A four-way valve in a dryer swaps two air streams between two beds by swinging a vane through 90°. Needed is the valve's round body.

Datum: the vane shaft's axis, and the middle plane across it.

- Vane: sweeps a cylinder 340 mm across and 230 mm long, and must not touch the body.
- Back plate: its inner face lies 120 mm behind the middle plane.
- Cover gasket: seats 118 mm in front of it.
- A flange ring of 356.4 mm bore slips over the front end.
- Branch tubes stand on the outside, on the middle plane: 203 mm outside and 199 mm bore at 0°, 90° and 180°; 102 mm outside and 98 mm bore at 270°.
- Air: up to 14 kPa and 270 °C, with a cut-out at 300 °C.
- Quantity: 50 a year.

The body is a plain cylinder, so it can be made from a flat blank of S235: laser-cut, rolled and closed with one welded seam. The four port holes are cut while the sheet is flat, which is simpler than cutting them in a finished drum. Beside each large hole only 20.5 and 22.5 mm of the sheet's width are left, and these strips would kink in the rolls. The cut-out discs therefore stay in on small tabs until the seam is welded, and are then cut free.

Outside it measures 356 mm, to enter the ring. With a 3 mm wall the bore is 350 mm, so the vane has 5 mm all round for errors of rolling and welding. Pressure does not set the wall, as 14 kPa is only 0.014 N/mm².

The length is 238 mm, from the back plate to the gasket.

The holes are smaller than the branches' bores: 195 mm under 199, and 96 mm under 98. Each branch therefore stands on metal all round and can be welded from outside.

The seam lies at 225°, between a large port and the small one. It passes about 34 mm from the nearest hole's edge.

The part in build123d (millimetres):

```python
"""Diverter shell."""

import math
from build123d import *

DUCT_D = 203
REGEN_D = 102
DUCT_T = 2
GASKET_T = 2
VALVE_D = 356
VALVE_T = 3
VALVE_W = 240


def boss(d, z0, z1, points=((0, 0),), mode=Mode.ADD):
    with Locations(*[(x, y, (z0 + z1) / 2) for x, y in points]):
        Cylinder(d / 2, abs(z1 - z0), mode=mode)


def polar(r, angle):
    return r * math.cos(math.radians(angle)), r * math.sin(math.radians(angle))


def rolled_shell(d, t, z0, z1, ports, seam=0, windows=()):
    """A shell along z, rolled from a blank that has its ports: (angle, height, diameter), and its windows: (angle, height, width and height)."""
    with BuildPart() as mandrel:
        with Locations(Rot(0, 0, seam)):
            boss(d - 2 * t, z0, z1)
    skin = mandrel.faces().filter_by(GeomType.CYLINDER)[0]
    for angle, z, size in ports:
        skin -= Solid.make_cylinder(size / 2, d, Plane((0, 0, z), z_dir=(*polar(1, angle), 0)))
    for angle, z, (w, h) in windows:
        skin -= Solid.make_box(d, w, h, Plane((0, -w / 2, z - h / 2))).rotate(Axis.Z, angle)
    with BuildPart() as shell:
        add(Solid.thicken(skin.faces()[0], t))
    return shell.part


VALVE_SEAM = 225

ports = [(a, 0, DUCT_D - 4 * DUCT_T) for a in (0, 90, 180)] + [(270, 0, REGEN_D - 3 * DUCT_T)]

result = rolled_shell(VALVE_D, VALVE_T, -VALVE_W / 2, VALVE_W / 2 - GASKET_T, ports, VALVE_SEAM)
```
